- Carries a motor's armature and drives a plastic worm wheel. Stations in mm run from the wheel's axis toward the motor's rear.
- Wheel: 37 teeth, normal module 1.5, pressure angle 20°, outside diameter 61.6, 12 wide, right hand, axis 34 away at 90°; ratio 18.5:1. Its teeth are 0.3 thicker than standard and need 0.25 of play.
- Tip bush, bore 5: -25.3 to -20.3, with a stop behind it.
- Ball bearing, bore 12: 26.1 to 32.1, fitted after the winding, over the worm; takes thrust toward the tip.
- Fitted from the rear: commutator, bore 12, 37 to 53; insulator, bore 11.8, gripping at 56.5 to 59.3; lamination pack, bore 10, 65.5 to 110.5; second insulator to 119.5.
- Ball bearing, bore 8: 121.1 to 128.1; takes thrust toward the rear.
- Peak: 0.93 N m and 340 N of thrust, both ways. Rated speed: 2,960 rpm.

With 37 teeth and 18.5:1 the worm must have two starts. It is cut on the shaft itself, in C45, then hardened and polished, because it slides on plastic.

The 12 mm bearing has to pass over it, so the tips are 11.8 mm. The pitch diameter is then 8.8 mm and the lead angle 19.9 degrees. The thread gives up the width that the wheel's teeth gain. The core is 5.6 mm. At the peak it bends under about 3.7 N m, and 3,700 / 17.2 = 215 MPa. A 5.5 mm neck behind the worm gives the cutter its run-out.

Thrust toward the tip goes from a 13.8 mm collar into the main bearing. Thrust toward the rear goes from a 9.5 mm shoulder into the small one. Behind the collar the seats step down toward the rear, so no piece has to pass a seat larger than its own. A step at 65.5 stops the pack. The tip ends 0.2 mm before the stop.

CAD program (CadQuery, mm):

```python
"""Armature shaft."""

import math
import cadquery as cq

LENGTH = 166.6
WIDTH = 101
CAN_D = 63
CAN_L = 85
FLANGE_T = 6
CAP_T = 6
CAP_BOSS_H = 3
LEAD_IN = 0.5
MODULE = 1.5
STARTS = 2
CENTRES = 34
WORM_PITCH_D, WORM_D, WORM_ROOT_D, WORM_L = 8.8, 11.8, 5.6, 20
LEAD_ANGLE = math.degrees(math.asin(STARTS * MODULE / WORM_PITCH_D))
AXIAL_MODULE = MODULE / math.cos(math.radians(LEAD_ANGLE))
WORM_LEAD = STARTS * math.pi * AXIAL_MODULE
TOOTH_GAIN = 0.3  # the acetal teeth are so much thicker than standard, and the steel thread thinner
MESH_PLAY = 0.25  # room for the acetal to grow by 0.2 in radius when hot
WORM_GAP = math.pi * AXIAL_MODULE / 2 + TOOTH_GAIN + MESH_PLAY
WORM_ROOT_ANGLE, WORM_TIP_ANGLE = 31, 46  # the groove's opening below and above the pitch line: an involute worm's flanks are convex
LIP_R = WIDTH - CENTRES - CAN_D / 2
AT_BOSS = LENGTH - LIP_R
AT_END = AT_BOSS - CAP_BOSS_H
AT_CAP = AT_END - CAP_T
AT_CAN = AT_CAP - CAN_L
AT_FLANGE = AT_CAN - FLANGE_T
AT_FLOOR = AT_FLANGE + 3
MAIN_BEARING, REAR_BEARING = (12, 24, 6), (8, 22, 7)  # 6901, 608
TIP_BUSH = (5, 8, 5)
REAR_SHIM = (16.1, 21.9, 0.5)
WAVE_H = 0.5
AT_MAIN = AT_FLOOR - 8
AT_COLLAR = AT_MAIN + MAIN_BEARING[2]
AT_POCKET = AT_BOSS - 2
AT_REAR = AT_POCKET - REAR_SHIM[2] - WAVE_H - REAR_BEARING[2]
LAMINATION_T = 0.5
LAMINATIONS = 90
STACK_BORE = 10
STACK_L = LAMINATIONS * LAMINATION_T
INSULATOR_L = 9
FRONT_BORE, REAR_SHOULDER_D, STEP_EDGE, SEAT_LEAD = 11.8, 9.5, 0.3, 1
COMMUTATOR_BORE = 12
COMMUTATOR_L = 16
AT_COMMUTATOR, AT_STACK = 37, 65.5
COLLAR_D, PRESS, SEAT = 13.8, 0.04, 0.006
TIP_D, TIP_X, WORM_NECK_D, WORM_NECK_L, WORM_SHANK_D = TIP_BUSH[0] - 0.03, 25.1, 5.5, 6, WORM_D


def half_section(points):
    """A profile of (radius, z) points to revolve about z."""
    return cq.Workplane("XZ").polyline(points).close()


def armature_shaft_profile():
    """(radius, station) from the worm's tip to the rear journal, each seat with a cone that leads on to it; without its knurl and centre holes."""
    tip, worm, neck, shank, collar = TIP_D / 2, WORM_D / 2, WORM_NECK_D / 2, WORM_SHANK_D / 2, COLLAR_D / 2
    main, rear = ((bearing[0] + SEAT) / 2 for bearing in (MAIN_BEARING, REAR_BEARING))
    commutator, front, stack = ((bore + PRESS) / 2 for bore in (COMMUTATOR_BORE, FRONT_BORE, STACK_BORE))
    half, hooks, end = WORM_L / 2, AT_COMMUTATOR + COMMUTATOR_L, AT_REAR + REAR_BEARING[2]
    return [(tip - 0.4, -TIP_X), (tip, -TIP_X + 0.4), (tip, -half), (worm - 1, -half), (worm, -half + 1), (worm, half - 1), (worm - 1, half), (neck, half), (neck, half + WORM_NECK_L),
            (shank, half + WORM_NECK_L + shank - neck), (shank, AT_MAIN - SEAT_LEAD), (main, AT_MAIN), (main, AT_COLLAR), (collar, AT_COLLAR), (collar, AT_COMMUTATOR),
            (commutator, AT_COMMUTATOR), (commutator, hooks), (front, hooks + SEAT_LEAD), (front, AT_STACK - STEP_EDGE), (front - STEP_EDGE, AT_STACK), (stack, AT_STACK),
            (stack, AT_STACK + STACK_L + INSULATOR_L), (REAR_SHOULDER_D / 2, AT_REAR), (rear, AT_REAR), (rear, end - LEAD_IN), (rear - LEAD_IN, end)]


def worm_gap(d):
    """The width of the worm's groove at that diameter."""
    angle = WORM_TIP_ANGLE if d > WORM_PITCH_D else WORM_ROOT_ANGLE
    return WORM_GAP + (d - WORM_PITCH_D) * math.tan(math.radians(angle / 2))


def worm_groove():
    """One turn of the worm's groove; it starts on +x at z = 0."""
    path = cq.Wire.makeHelix(WORM_LEAD, WORM_LEAD, WORM_PITCH_D / 2)
    low, high = ([(d / 2, side * worm_gap(d) / 2) for d in (WORM_ROOT_D, WORM_PITCH_D, WORM_D + 0.3)] for side in (-1, 1))
    return (
        cq.Workplane("XZ")
        .moveTo(*low[0])
        .threePointArc(low[1], low[2])
        .lineTo(*high[2])
        .threePointArc(high[1], high[0])
        .close()
        .sweep(cq.Workplane(obj=path), isFrenet=True)
    )


profile = armature_shaft_profile()
worm = half_section([(0, -WORM_L / 2), *profile[3:7], (0, WORM_L / 2)]).revolve(360, (0, 0, 0), (0, 1, 0))
groove = worm_groove()
for start in range(STARTS):
    for turn in (-1.5, -0.5, 0.5):
        worm = worm.cut(groove.rotate((0, 0, 0), (0, 0, 1), 360 * (start / STARTS + turn)).translate((0, 0, turn * WORM_LEAD)))

tip = half_section([(0, -TIP_X), *profile[:3], (0, -WORM_L / 2)]).revolve(360, (0, 0, 0), (0, 1, 0))
shaft = half_section([(0, WORM_L / 2), *profile[7:], (0, profile[-1][1])]).revolve(360, (0, 0, 0), (0, 1, 0))

result = worm.union(tip).union(shaft)
```
